- End rib of a drone's centre section at the right wing seam. With a matching rib in the wing panel it clamps two leg arms, one on the top face and one on the belly.
- Datum: main spar axis at the seam. Spar tubes: 10 mm at the datum, 6 mm at 60 mm behind.
- Arm roots: ovals 43.7 x 110.7 mm, centred on the seam 20.5 mm behind the datum. Each has a tongue, 2 mm thick at the seam and 1.4 mm at its far side, reaching 4.5 mm further out, except over the rear 23 mm, and slides in from the seam.
- Two rubber buffers, bonded in this rib between the arms' floors: one 4 mm thick, 21 mm ahead of the datum, and one 3 mm thick, 48 mm behind. They take up the arms' play and always press each tongue against its lip with about 40 N.
- Two electrical sockets, 5 x 13 mm with side lugs, 38 mm behind and 2.7 mm either side of the chord plane. They enter from the body's side with leads on.
- Wing catch, 18.5 mm behind: a leaf 10 x 3.2 mm with ears 15 mm wide in its upper 2 mm. It springs up 2.6 mm at most. A catch arriving upside down must be refused.
- Load: a landing pulls a tongue outward with about 60 N on this rib.
- Outdoors, 3,000 a year.

One moulding in glass-filled nylon can hold two arms, two spars, two sockets and a latch in register, and the volume pays for the mould. It draws along the span, the way the arms slide in.

The rib is half an oval, 30 mm deep and 127 mm long, with 1.5 mm walls. On each face a 1.6 mm lip covers the arm's tongue and takes the 60 N pull on top of the buffers' 40 N. If only 20 mm of lip bears these 100 N, 4.3 mm from the wall, it sees 100 x 4.3 x 6 / (20 x 1.6²) = 50 MPa, about half of what damp glass-filled nylon stands. Two cross webs stop the arms' floors being pushed in. They stand 0.15 mm under the floors as drawn, and 0.3 mm once the buffers have closed the tongues' 0.15 mm of play under the lips.

Sleeves hold the spars. The rear bore is 6.3 mm for a 6 mm tube, so a bonding jig sets the pitch rather than the moulding.

The catch's window is a T: 15.6 mm wide above, 10.6 mm below. Raised ears pass, then drop 1.8 mm behind the shoulders. An inverted catch meets those shoulders first. The wall there is 3 mm thick. Notches locate the sockets' lugs for bonding.

The part in CadQuery (millimetres):

```python
"""Joint rib. x runs from the seam, with the body toward -x; the top face looks toward -y, and the leading edge toward +z. The main spar's axis, the brief's datum, lies at y = 0, z = 216."""

import math
import cadquery as cq

TOP, BELLY = -1, 1  # the two faces, as ways along y
DRAFT = 0.75
ROOT_R = 0.3
PLAY = 0.15  # between mouldings that slide together
GLUE = 0.1
SEAM_LEAD, SEAM_TRAIL = 275, 109  # heights of the edges at the seam
THICKNESS = 0.11
CAMBER = 0.06
REFLEX_AT = 0.7
TRAIL_EDGE = 6
SPAR_Z, SPAR_D = 216, 10
REAR_Z, REAR_D = 156, 6
JIG_PLAY = 0.3
SADDLE_Z, SADDLE_L, SADDLE_W, SADDLE_RIM = 195.5, 127, 60, 8
SADDLE_PROUD, LIP, TONGUE, RIB_WALL = 0.8, 1.6, 2, 1.5
WEBS = (165.5, 240)
PLUG_Z = 178
PLUG_W = 13
PLUG_T = 5
PLUG_Y = 2.7
PLUG_FACE = -19
LUG_T = 2
LUG_H = 1.3
CHEEK_T = 1.8
CATCH_Z = 197.5
CATCH_W = 10
CATCH_T = 3.2
EAR_W = 15
EAR_T = 2
CATCH_BITE = 1.8
CATCH_TRAVEL = 2.6
CATCH_PLAY = 0.3
KEEPER, KEEPER_T, KEEPER_LEAD_IN = (11, 25), 3, 0.9  # the joint rib's wall is thicker round the catch's window
SOCKET_BACK = RIB_WALL - SADDLE_W / 2


def tan(degrees):
    return math.tan(math.radians(degrees))


def oval(inset):
    """The saddle's outline, drawn in by inset, right through along y."""
    return (
        cq.Workplane("XZ", origin=(0, 20, SADDLE_Z))
        .slot2D(SADDLE_L - 2 * inset, SADDLE_W - 2 * inset, 90)
        .extrude(40)
    )


def post(y, z, width, height, start, end, draft=0):
    """A square post along x, from start back to end. It widens by draft."""
    grow = 2 * (start - end) * tan(draft)
    return (
        cq.Workplane("YZ", origin=(end, y, z))
        .rect(width + grow, height + grow)
        .extrude(start - end, taper=draft)
    )


def rod(z, d, start, end, draft):
    """A round post along x, from start back to end. It widens by draft."""
    return (
        cq.Workplane("YZ", origin=(end, 0, z))
        .circle(d / 2 + (start - end) * tan(draft))
        .extrude(start - end, taper=draft)
    )


def hollow_edges(body):
    """The sharp inside corners of a solid."""
    part = body.val()

    def hollow(edge):
        faces = edge.ancestors(part, "Face").Faces()
        if len(faces) != 2:
            return False
        at = edge.positionAt(0.5)
        a, b = (face.normalAt(at).normalized() for face in faces)
        return math.degrees(a.getAngle(b)) > 50 and part.isInside(at + (a - b) * 0.02)

    return body.edges().filter(hollow)


def saddle_height(z):
    chord = SEAM_LEAD - SEAM_TRAIL
    share = (SEAM_LEAD - z) / chord
    half = 5 * THICKNESS * (0.2969 * share ** 0.5 - 0.126 * share - 0.3516 * share ** 2 + 0.2843 * share ** 3 - 0.1036 * share ** 4)  # NACA
    camber = CAMBER * share * (1 - share) * (1 - share / REFLEX_AT)
    return chord * (half + camber) + share ** 2 * TRAIL_EDGE / 2 + SADDLE_PROUD


def saddle(depth, lean, start=1):
    """All between the saddle's two faces, sunk by depth, from x = start toward the body; lean -1 thins it away from the seam, 1 thickens it."""
    heights = [SADDLE_Z + (SADDLE_L / 2 + 3) * (k / 5 - 1) for k in range(11)]
    steps = list(range(len(heights)))
    end = -(SADDLE_W / 2 + 4)

    def section(plane, x):
        top, belly = (
            [(side * (saddle_height(z) - depth - lean * x * tan(DRAFT)), z) for z in heights]
            for side in (TOP, BELLY)
        )
        return (
            plane.spline(top, parameters=steps, scale=False)
            .lineTo(*belly[-1])
            .spline(belly[::-1], parameters=steps, scale=False)
            .close()
        )

    first = section(cq.Workplane("YZ", origin=(start, 0, 0)), start)
    return section(first.workplane(offset=end - start), end).loft(ruled=True)


def keeper_window(grow=0):
    """A T: the catch's ears pass only on the top's side, so a panel of the other wing, which comes upside down, stops short."""
    top, shoulder, belly = -CATCH_T / 2 - CATCH_TRAVEL - grow, EAR_T - CATCH_T / 2 - CATCH_BITE + grow, CATCH_T / 2 + CATCH_PLAY + grow
    wide, narrow = (width / 2 + CATCH_PLAY + grow for width in (EAR_W, CATCH_W))
    half = [(top, wide), (shoulder, wide), (shoulder, narrow), (belly, narrow)]
    return [(y, CATCH_Z - z) for y, z in half] + [(y, CATCH_Z + z) for y, z in half[::-1]]


face, far = -GLUE, -SADDLE_W / 2
bores = ((SPAR_Z, SPAR_D + GLUE), (REAR_Z, REAR_D + JIG_PLAY))

# Between the two lips
room = (
    oval(RIB_WALL)
    .intersect(saddle(LIP, -1, 0))
    .edges()
    .filter(lambda edge: abs(edge.Center().y) > 1 and abs(edge.Center().x) > 1)
    .fillet(RIB_WALL / 2)
)

# Half a saddle on both faces: two lips that hold the arms' tongues, round sleeves for the spars
half = oval(0).intersect(saddle(0, -1, face)).cut(room).cut(oval(SADDLE_RIM))

inside = [rod(z, d + 2.2, face, far, DRAFT) for z, d in bores]
stops = saddle(LIP + TONGUE + 0.2 + PLAY, 1)
inside += [post(0, z, 30, 1.2, face, far, 0.5).intersect(stops) for z in WEBS]  # stops, PLAY clear of the arms' floors as drawn, and twice that once the buffers press the tongues against the lips
inside += [
    post(0, PLUG_Z + end * (PLUG_W + CHEEK_T + 3 * GLUE) / 2, 2 * PLUG_Y + 3.4, CHEEK_T, PLUG_FACE - 1, far, 0.5)
    for end in (1, -1)
]  # cheeks for the sockets

within = oval(RIB_WALL / 2)
for feature in inside:
    half = half.union(feature.intersect(within))
    half = hollow_edges(half).fillet(ROOT_R)
half = half.union(post(0, CATCH_Z + 0.5, *KEEPER, far + KEEPER_T, far, DRAFT).intersect(within))

# For the sockets and the catch
end = far - 1
mouth = far + KEEPER_T
window = (
    cq.Workplane("YZ", origin=(end, 0, 0))
    .polyline(keeper_window())
    .close()
    .workplane(offset=mouth - KEEPER_LEAD_IN - end)
    .polyline(keeper_window())
    .close()
    .workplane(offset=KEEPER_LEAD_IN + GLUE)
    .polyline(keeper_window(KEEPER_LEAD_IN))
    .close()
    .loft(ruled=True)
)
half = half.cut(window)
half = half.cut(post(0, PLUG_Z, 2 * PLUG_Y + PLUG_T + GLUE, PLUG_W + GLUE, end + 4, end))  # the sockets go in from the body's side, with their leads on

for side in (TOP, BELLY):  # notches for the sockets' lugs
    half = half.cut(post(side * PLUG_Y, PLUG_Z, LUG_T + GLUE, PLUG_W + 2 * LUG_H + GLUE, SOCKET_BACK, far - 1))

for z, d in bores:  # the bores open from the seam for the glue
    r = (d + 0.6) / 2
    flare = cq.Solid.makeCone(r, r - 0.8 * tan(30), 0.8, cq.Vector(face, 0, z), cq.Vector(-1, 0, 0))
    half = half.cut(rod(z, d, 0, far - 1, DRAFT)).cut(cq.Workplane(obj=flare))

result = half
```
